A plastic piston in a gripper is pushed well off its axis, so it tilts. One ring near each end has to carry that load and keep the piston off the bore.

- Bore: 20 mm H8, machined zinc, greased.
- Seat on the piston: 17.4 mm diameter, 2.93 mm long, open at the piston's end. In its middle is a groove 1.0 mm wide and 16.6 mm in diameter.
- Fitted by hand over the piston's end, and must stay on when the piston is drawn out.
- Radial load up to 195 N, sliding 8.34 mm a stroke.
- 5 to 60 °C. Heat and moisture are expected to take up 0.13 mm of play in diameter.
- Quantity: 10,000 a year.

Acetal slides well on greased zinc and takes up little water, and a ring this small is cheap to mould.

It measures 19.8 mm outside. That leaves 0.2 mm of play in the bore, so 0.07 mm should remain after the expected growth, which a hot test must confirm. The width is 2.8 mm, nearly the whole seat. Less the 0.1 mm edge chamfers, 195 N over 2.6 × 19.8 mm is 3.8 MPa.

An inner bead, 16.7 mm in diameter and 0.9 mm wide, sits in the piston's groove and holds the ring on. To pass over the 17.4 mm seat the bead has to open by 0.7 mm, so the ring is split with a 1 mm gap and springs open by hand.

The model, in OpenSCAD:

```openscad
// Guide ring. A split wear band; the two rings bear the piston's tilting moment.

$fn = 96;

BORE_D = 20;
// split guide ring; its play leaves the polyamide piston room to swell
BAND_D = BORE_D - 0.2;
BAND_BORE = 17.4;
BAND_WIDTH = 2.8;
BAND_GAP = 1;
BAND_CHAMFER = 0.1;
BEAD_D = 16.7;
BEAD_WIDTH = 0.9;

inner = BAND_BORE / 2;
outer = BAND_D / 2;
half = BAND_WIDTH / 2;
bead = BEAD_WIDTH / 2;
side = [
    [BEAD_D / 2, bead],
    [inner, bead],
    [inner, half],
    [outer - BAND_CHAMFER, half],
    [outer, half - BAND_CHAMFER]
];

module ring() {
    difference() {
        rotate_extrude()
            polygon(concat(side, [for (i = [len(side) - 1 : -1 : 0]) [side[i][0], -side[i][1]]]));
        translate([0, -BAND_GAP / 2, -BAND_WIDTH])
            cube([BAND_D, BAND_GAP, 2 * BAND_WIDTH]);
    }
}

ring();
```
